Two catches hold down the tail of a mower's body, and the owner opens them without tools. This is the part of the catch that stretches and swings. Datum: the fixed plate's screw on the tail face; x across, y up, z out from the tail, in mm.

- Fixed plate and bracket: 24 wide at most. A groove across the plate's back, centred at y −19, z 1.85, holds a bar of 3.4.
- Body's keeper: 24 wide, top at y 26. A lip on it, 16 wide and 2 high, begins at z 3.6; the part must lie on the lip's nose side.
- It swings down 150° when released.
- It keeps the body from rattling, and opens with less than 30 N.
- Sun, rain and frost.
- 8,000 a year, two to a mower.

One piece of EPDM can be spring, hinge and hook at once, and it stands sun and frost. It is pressed in a mould that parts through its cross bar.

The shape is a loop: two legs, 5 x 5 mm, pass the keeper with 0.3 mm on each side. A 3.4 mm bar joins them below and turns in the plate's groove.

Its top lies 1.5 mm lower than the keeper, so it is always stretched, by 1.5 / 43.5 = 3.4%, and takes up rattle. To pass the lip it must stretch 3.5 mm, or 8%. With 46 mm² of rubber in the two legs and a modulus near 4 MPa, that takes about 15 N.

The bow over the top is 8 mm high, which makes it stiffer than the legs and gives a finger something to pull. The edges are rounded to 1.5 mm.

The part in CadQuery (millimetres):

```python
"""Catch loop. A rubber loop round the plate and the keeper; a finger behind its bow draws it up over the keeper's lip."""

import cadquery as cq

KEEPER_W = 24
KEEPER_TOP = 150
CATCH_SCREW_Z = 124
LOOP_BAR = 5
LOOP_BACK = -1.5
LOOP_BOW = 8
LOOP_PIN, LOOP_PIN_AT, LOOP_STRETCH = 3.4, (-19, 1.85), 1.5  # the rubber loop swings on its own cross bar, and is so much shorter than its seat


def mirrored(half):
    """A closed outline from its left half."""
    return [*half, *((-x, y) for x, y in reversed(half) if x)]


inner, foot, top = KEEPER_W / 2 + 0.3, LOOP_PIN_AT[0] - 4, KEEPER_TOP - CATCH_SCREW_Z - LOOP_STRETCH
outer = inner + LOOP_BAR
loop = (
    cq.Workplane("XY", origin=(0, 0, LOOP_BACK))
    .polyline(mirrored([(inner, top), (inner, foot), (outer, foot), (outer, top + LOOP_BOW)]))
    .close()
    .extrude(LOOP_BAR)
    .edges("|Z and (not >Y)")
    .fillet(2)
    .edges("|Z and >Y")
    .fillet(9)
    .faces("|Z")
    .edges()
    .fillet(1.5)
)
pin = (
    cq.Workplane("YZ", origin=(-inner - 1, 0, 0))
    .center(*LOOP_PIN_AT)
    .circle(LOOP_PIN / 2)
    .extrude(2 * (inner + 1))
)

result = loop.union(pin)
```
